- Sits between a robot's battery and the steel strap above it, so that the battery neither rattles nor gets scratched.
- Datum: the middle of the strap, at the battery's top face.
- Strap: 50 mm wide, with its underside 7 mm above the battery. Folding and battery tolerances can change that gap by 1 mm either way.
- Two pads per strap, centred 95 mm to each side of the datum. The battery's edges are at 125 mm.
- Load: the battery weighs 24 kg and may be thrown upward with 1 g over floor joints. Its feet hold it sideways.
- Dry bay, warm in use. The pad stays on the strap when the battery is changed.
- 600 a year.

The gap isn't exact, so the pad must press at 6 mm as well as at 8 mm. A hard spacer would be loose in one case and bend the strap in the other. I use firm EPDM foam, 10 mm thick: it is squeezed 3 mm at the nominal gap, and between 2 and 4 mm at the limits.

Each pad is 40 x 44 mm. A 1 g jolt puts 24 x 9.81/2 = 118 N on it, about 0.07 MPa. The 44 mm leave 3 mm of strap showing on each side, so the pad can be stuck on by eye without hanging over. Its 40 mm keep it 10 mm inside the battery's edge.

It is cut from sheet, with 3 mm corners that don't peel easily.

The model, in OpenSCAD:

```openscad
// Battery pad, unsqueezed and about its own middle, which sits 95 mm to one side of the datum; z = 0 is the face on the battery.

$fn = 96;

STRAP_W = 50;
PAD_T = 10;

module oblong(width, height, radius) {
    offset(r = radius)
        square([width - 2 * radius, height - 2 * radius], center = true);
}

linear_extrude(PAD_T)
    oblong(40, STRAP_W - 6, 3);
```
